- The thumb's grip on a transmitter's control stick. It also closes the opening around the stick.
- Datum: the stick's pivot, z along the upright stick.
- Lever: 4 mm round with two flats 3 mm apart from z 6.5 up; its top is at z 12.
- Above it is a fixed dome, 15.6 mm inside radius and 17 mm outside, centred on the pivot. Its opening is 18.8 mm square with 7 mm corner radii.
- Motion: 25° each way along either axis, 29° on a diagonal, where the opening's edge stops the stick.
- The opening should stay covered through the 25° movements.
- Load: 30 N thumb press along the stick.
- Under the dome stands the stick's own housing, which reaches 12.7 mm from the pivot.
- Made 400,000 times a year; fitted by hand without glue.

The opening has to stay covered while the stick moves, so the cap carries a spherical skirt centred on the pivot. Its 15.2 mm radius leaves 0.4 mm under the dome. The skirt reaches 64° from the axis. At 25° of tilt its trailing edge is still at 39°, and the opening ends near 37°. At the 29° diagonal stop, the far corner opens by about 2 mm, which I accept.

A 5 mm neck passes through the opening and sets the stop angle. The tip is 12 mm across, with 18 ribs for grip.

The cap is ABS and presses onto the flatted lever. The socket has 0.1 mm clearance per side and six crush ribs that bite 0.045 mm, so tolerances don't make it loose. The lever's top bears on the socket's end and takes the thumb press.

Neck and skirt are undercut below the tip, so the mould needs two slides.

The part in FreeCAD (millimetres):

```python
"""Stick cap. Its origin is the stick's pivot."""

import math
import FreeCAD as App
import Part
from FreeCAD import Vector

CRUSH = 0.045                               # a crush rib stands this far into its shaft
CAP_R, CAP_T, CAP_ANGLE = 15.2, 1.2, 64
NECK_D, TIP_D, TIP_Z, TIP_TOP, TIP_RIBS = 5, 12, 21.2, 23.6, 18
LEVER_D, LEVER_FLATS, LEVER_TOP, LEVER_SEAT = 4, 3, 12, 7.5
SOCKET_PLAY, RIB_R = 0.1, 0.3               # sockets on the levers, with crush ribs


def polar(radius, angle):
    return radius * math.cos(math.radians(angle)), radius * math.sin(math.radians(angle))


def on(radius, x):
    return x, math.sqrt(radius ** 2 - x ** 2)


def arc(*points):
    """An arc through three (x, z) points."""
    return Part.Arc(*[Vector(x, 0, z) for x, z in points]).toShape()


def lines(*points):
    """Straight edges along (x, z) points."""
    return Part.makePolygon([Vector(x, 0, z) for x, z in points]).Edges


def crush_rib(radius, length):
    """A round rib along z, pointed at z = 0, where the shaft enters."""
    point = Part.makeCone(radius / 5, radius, 3 * radius)
    return point.fuse(Part.makeCylinder(radius, length - 3 * radius, Vector(0, 0, 3 * radius)))


def socket_outline(z, more):
    """The flatted lever's section at height z, wider by more."""
    radius, x = (LEVER_D + more) / 2, (LEVER_FLATS + more) / 2
    y = math.sqrt(radius ** 2 - x ** 2)
    a, b, c, d = Vector(x, -y, z), Vector(x, y, z), Vector(-x, y, z), Vector(-x, -y, z)
    return Part.Wire([
        Part.LineSegment(a, b).toShape(),
        Part.Arc(b, Vector(0, radius, z), c).toShape(),
        Part.LineSegment(c, d).toShape(),
        Part.Arc(d, Vector(0, -radius, z), a).toShape(),
    ])


r, neck, tip = CAP_R - CAP_T, NECK_D / 2, TIP_D / 2
rim = polar(CAP_R, 90 - CAP_ANGLE)
inner_rim = (math.sqrt(r ** 2 - rim[1] ** 2), rim[1])
boss = LEVER_D / 2 + 1.1

outer, inner = (tip - 0.25, TIP_Z + 0.7), (tip / 2 + 0.15, TIP_TOP + 0.2)
rib_edges = [arc(outer, (tip - 1.25, TIP_TOP - 0.58), inner)]
rib_edges += lines(inner, (inner[0], TIP_Z), (outer[0], TIP_Z), outer)
rib = Part.Face(Part.Wire(rib_edges)).extrude(Vector(0, 0.44, 0))
rib.translate(Vector(0, -0.22, 0))

# the dish in the tip is level at the axis
dish_x, dish_h = tip / 2 - 0.4, 0.5
dish_r = (dish_x ** 2 + dish_h ** 2) / (2 * dish_h)
dish_mid = (dish_x / 2, TIP_TOP - 0.6 + dish_r - math.sqrt(dish_r ** 2 - (dish_x / 2) ** 2))

edges = [arc(rim, polar(CAP_R, 45), on(CAP_R, neck + 0.4))]
edges += lines(on(CAP_R, neck + 0.4), (neck, CAP_R + 0.2), (neck, TIP_Z - 1.3), (neck + 0.5, TIP_Z - 0.8),
               (tip - 0.3, TIP_Z - 0.65), (tip, TIP_Z - 0.4), (tip, TIP_Z))
edges += [arc((tip, TIP_Z), (tip - 1.25, TIP_TOP - 0.85), (tip / 2, TIP_TOP))]
edges += lines((tip / 2, TIP_TOP), (dish_x, TIP_TOP - 0.1))
edges += [arc((dish_x, TIP_TOP - 0.1), dish_mid, (0, TIP_TOP - 0.6))]
edges += lines((0, TIP_TOP - 0.6), (0, TIP_Z), (0.9, TIP_Z), (1.05, LEVER_TOP), (1.05, LEVER_SEAT),
               (boss, LEVER_SEAT), on(r, boss + 0.12))
edges += [arc(on(r, boss + 0.12), polar(r, 45), inner_rim)]
edges += lines(inner_rim, rim)
cap = Part.Face(Part.Wire(edges)).revolve(Vector(0, 0, 0), Vector(0, 0, 1), 360)

# lead-in, then the socket for the flatted lever
socket = socket_outline(LEVER_SEAT + 0.4, 2 * SOCKET_PLAY)
lead_in = Part.makeLoft([socket_outline(LEVER_SEAT, 0.6), socket], True, True)
cap = cap.cut(lead_in)
cap = cap.cut(Part.Face(socket).extrude(Vector(0, 0, LEVER_TOP - LEVER_SEAT - 0.4)))

ribs = [rib.rotated(Vector(0, 0, 0), Vector(0, 0, 1), (2 * i + 1) * 180 / TIP_RIBS) for i in range(TIP_RIBS)]
flat_x = LEVER_FLATS / 2 + RIB_R - CRUSH
round_y = LEVER_D / 2 + RIB_R - CRUSH
for x, y in ((-flat_x, -0.7), (-flat_x, 0.7), (flat_x, -0.7), (flat_x, 0.7), (0, -round_y), (0, round_y)):
    ribs.append(crush_rib(RIB_R, LEVER_TOP - LEVER_SEAT).translated(Vector(x, y, LEVER_SEAT + 0.5)))

result = cap.multiFuse(ribs).removeSplitter()
Part.show(result)
```
